An airspeed probe must be held in clean air under a drone's belly, and its two hoses led inside.

- Datum: the front end of the belly groove, on its floor; X aft, Z down.
- Groove: floor 56.3 × 15.3 mm, rounded corners, sides opening 1° outward. The foam skin lies about 6 mm below the floor at the front and 12 mm at the rear.
- Hose opening in the groove floor: 20 × 12 mm, centred at X 42.
- Probe: 6 mm tube, axis at Z 23, pointing forward; its rear end is at X 16.
- Hoses: two, 3 mm outside, pushed on the probe's rear end.
- The probe must come out forward for cleaning, with its hoses still on.
- Load: drag at 25 m/s and handling. Rain, -10 to +30 °C.
- 300 a year.

The hoses decide the shape. They can't be pushed onto the probe inside a closed foot, so they are led out through the probe's own bore, joined in the open and slid back. The bore is 6.2 mm, and two 3 mm hoses side by side just pass.

The foot is a rounded bar, 56 × 15 and 32 high, which fills the groove and is glued there. Its first 15.5 mm is solid and grips the probe. Behind that it is hollow and open at the top, with side walls of 1.2 mm, 0.9 mm at the rounded lower edges, so the hoses can turn up to the opening in the belly.

An 8 mm hole at X 48 drains the hollow. Without it, rain that creeps in past the probe would stand 3.9 mm deep on the floor, about 1.8 ml, and freeze there. A 3 mm hole is too small: surface tension can hold about 9 mm of water above its lower edge, and the bore lies only 5.9 mm above that. At 8 mm it holds less than the floor's own 2 mm, so little more than a film stays.

An M3 set screw from below locks the probe. It runs in a heat-set insert 8 mm from the front, in the solid part. The lower edges are rounded by 3 mm.

A hollow crossed by a bore suits nylon powder printing, which needs no tool for 300 pieces. It holds a small bore only to about 0.3 mm, so a 6.2 mm drill is run through this one after printing.

The model, in OpenSCAD:

```openscad
// Probe pylon. A hollow foot, from its front end. The hoses are led out through its bore and pushed on the probe in the open;
// then the probe slides back into the bore, where a set screw holds it.
// Here Z points up from the foot's underside, and the groove's floor is at Z 32. The X and Z constants are places on the drone.

$fn = 96;

PROBE_Z = -93;
PROBE_D = 6;
PYLON_X = [188, 244];
PYLON_W = 15;
PYLON_Z = [-102, -70];
PROBE_SCREW_X = 196;
PYLON_DRAIN_X = 236;
PYLON_DRAIN_D = 8;  // wide enough that surface tension can't hold the water

length = PYLON_X[1] - PYLON_X[0];
height = PYLON_Z[1] - PYLON_Z[0];
fillet_r = 3;
eps = 0.01;

module rounded_rectangle(size, r) {
    offset(r) square([size[0] - 2 * r, size[1] - 2 * r], center = true);
}

// upright post with a rounded bottom edge
module post(r) {
    rotate_extrude()
        polygon(concat(
            [[0, 0]],
            [for (i = [0:24]) let (a = -90 + i * 90 / 24)
                [r - fillet_r + fillet_r * cos(a), fillet_r + fillet_r * sin(a)]],
            [[r, height], [0, height]]
        ));
}

module foot() {
    hull()
        for (x = [PYLON_W / 2, length - PYLON_W / 2])
            translate([x, 0, 0]) post(PYLON_W / 2);
}

module pylon() {
    difference() {
        foot();
        translate([length / 2 + 7, 0, 2])
            linear_extrude(height)
                rounded_rectangle([length - 17, PYLON_W - 2.4], 6);
        translate([0, 0, PROBE_Z - PYLON_Z[0]])
            rotate([0, 90, 0])
                cylinder(r = PROBE_D / 2 + 0.1, h = 40, center = true);
        // M3 heat-set insert
        translate([PROBE_SCREW_X - PYLON_X[0], 0, -eps])
            cylinder(r = 2, h = PROBE_Z - PYLON_Z[0] + eps);
        // drain through the hollow's floor
        translate([PYLON_DRAIN_X - PYLON_X[0], 0, 0])
            cylinder(d = PYLON_DRAIN_D, h = 6, center = true);
    }
}

pylon();
```
